This is the small chain wheel of a construction set. In the set's brake car no chain is fitted, and two of them serve as collars on the front axle.

- The axle is a plastic cross, 7.2 mm over its ribs, which are 2.2 mm thick.
- Teeth, given by the set's chain: ten, 13 mm tip radius, 9.6 mm root radius, 5 mm wide.
- The wheel's middle sits 35 mm from the car's centre plane; the frame's inner face is at 45 mm.
- If a road wheel is pulled off and the car is held on its side, it must keep the axle from sliding out: about 0.7 N.
- Children push it along the axle by hand, from either side.
- 60,000 a year.

As a collar it has to stay where the child puts it, so the bore grips one of the axle's ribs. Its cross slots are 2.24 mm wide in the middle, clear of the 2.2 mm ribs, and one flank has a low dome there, 0.08 mm high and of 5 mm radius, which overlaps its rib by 0.04 mm. The slots widen slightly toward both ends, where a countersink helps the axle in. It therefore fits from either side, and the mould's two cores meet in the middle.

Slots that grip every rib, 2.12 mm wide, hold too hard to be pushed by hand. To take up 0.08 mm, ribs and boss press on each other with about 25 MPa in the middle, fading to nothing 3.8 mm to each side. On eight flanks of 2.3 x 7.6 mm that makes some 1,750 N, and with a friction of 0.2 a push of about 350 N; a child manages perhaps 30 N. Wider slots alone will not do: the fit can be tuned only to 0.02 mm, and slots of 2.18 mm could then turn out with no grip at all or need some 90 N.

The dome presses with about 38 N, and friction on both faces of the rib makes that a push of some 15 N. With 0.02 mm less or more overlap it is about 5 or 28 N, still above the 0.7 N and within a child's 30 N. The dome falls away toward both ends, so the cores still draw; its hollow in them starts out shallow and is deepened to suit the moulded axle. The wheel can lean on the axle by just under 1 degree, which a collar can bear.

The boss is 10 mm long to keep this lean small, and its 5.3 mm radius leaves about 1.6 mm of wall outside the slots. Centred at 35 mm, it ends 5 mm short of the frame, so the axle can shift only that far.

Acetal suits teeth that will run with a chain, and it takes repeated pressing on. A 1.6 mm web and a 1.6 mm rim keep the disc even in thickness; the rim stands 0.5 mm beyond the teeth on each side. The teeth and the four corners of the boss between the slots are just over 3 mm thick, and may sink a little.

CAD program (CadQuery, mm):

```python
"""Sprocket. The kit's small chain wheel, used as a collar."""

from math import radians, tan
import cadquery as cq

PITCH = 10
HALF = PITCH / 2
DRAFT = 0.6
HOLE = 7.6  # the kit's round hole; the cross bore spans 0.2 less at its middle
MOUTH = 8.2
SLOT_PLAY = 0.04  # what a slot is wider than its rib in the middle
DOME = 0.08  # height of the dome that grips one rib
DOME_R = 5
DOME_X = 2.4  # from the axle's centre, along the rib
AXLE_RIB = 2.2
BOSS_R = 5.3
SPROCKET_TEETH = 10
SPROCKET_R = 13
SPROCKET_ROOT = 9.6
SPROCKET_WIDTH = 5
WALL = 1.6


def lean(depth, angle=DRAFT):
    return depth * tan(radians(angle))


def turned(*points):
    """A round piece from half a section, as (radius, z)."""
    return cq.Workplane("XZ").polyline(points).close().revolve(360, (0, 0), (0, 1))


def mirrored(*points):
    """The same for a piece that is alike above and below z = 0."""
    return turned(*[(r, -z) for r, z in reversed(points) if z], *points)


def taper(diameter, start, end, angle=DRAFT):
    """A round pin or bore on the z axis that narrows from start to end."""
    return turned((0, start), (diameter / 2, start), (diameter / 2 - lean(abs(end - start), angle), end), (0, end))


def cross(span, rib):
    s, r = span / 2, rib / 2
    return [(s, -r), (s, r), (r, r), (r, s), (-r, s), (-r, r),
            (-s, r), (-s, -r), (-r, -r), (-r, -s), (r, -s), (r, -r)]


def cross_bore(low, high):
    """A bore that clears the ribs of a cross axle, narrowest at z = 0; it opens toward both ends, where it is countersunk."""
    span, rib = HOLE - 0.2, AXLE_RIB + SLOT_PLAY
    below, above = 2 * lean(abs(low)), 2 * lean(abs(high))
    bore = (
        cq.Workplane("XY", origin=(0, 0, low))
        .polyline(cross(span + below, rib + below)).close()
        .workplane(offset=-low)
        .polyline(cross(span, rib)).close()
        .workplane(offset=high)
        .polyline(cross(span + above, rib + above)).close()
        .loft(ruled=True)
    )
    for end in (low, high):
        bore = bore.union(taper(MOUTH, end, end * (1 - 1.2 / abs(end)), 45))
    return bore


def dome():
    """The dome that grips one rib, with its root sunk 0.05 into the slot's flank."""
    size = 2 * DOME_R
    keep = cq.Workplane("XY").box(size, size, size).translate((0, DOME + 0.05 - size, 0))
    return (
        cq.Workplane("XY")
        .sphere(DOME_R)
        .intersect(keep)
        .translate((DOME_X, (AXLE_RIB + SLOT_PLAY) / 2 - DOME + DOME_R, 0))
    )


tooth = (
    cq.Workplane("XY")
    .polyline([(SPROCKET_ROOT - 1, -1.8), (SPROCKET_R - 1, -1.6), (SPROCKET_R, -0.8),
               (SPROCKET_R, 0.8), (SPROCKET_R - 1, 1.6), (SPROCKET_ROOT - 1, 1.8)])
    .close()
    .extrude(SPROCKET_WIDTH / 2, taper=1)
    .mirror("XY", union=True)
)

piece = mirrored(
    (SPROCKET_ROOT + 0.1, 0), (SPROCKET_ROOT, SPROCKET_WIDTH / 2 + 0.5),
    (SPROCKET_ROOT - WALL, SPROCKET_WIDTH / 2 + 0.5), (SPROCKET_ROOT - WALL - 0.1, WALL / 2),
    (BOSS_R + 0.1, WALL / 2), (BOSS_R, HALF), (0, HALF),
)
for i in range(SPROCKET_TEETH):
    piece = piece.union(tooth.rotate((0, 0, 0), (0, 0, 1), i * 360 / SPROCKET_TEETH))

result = piece.cut(cross_bore(-HALF, HALF)).union(dome())
```
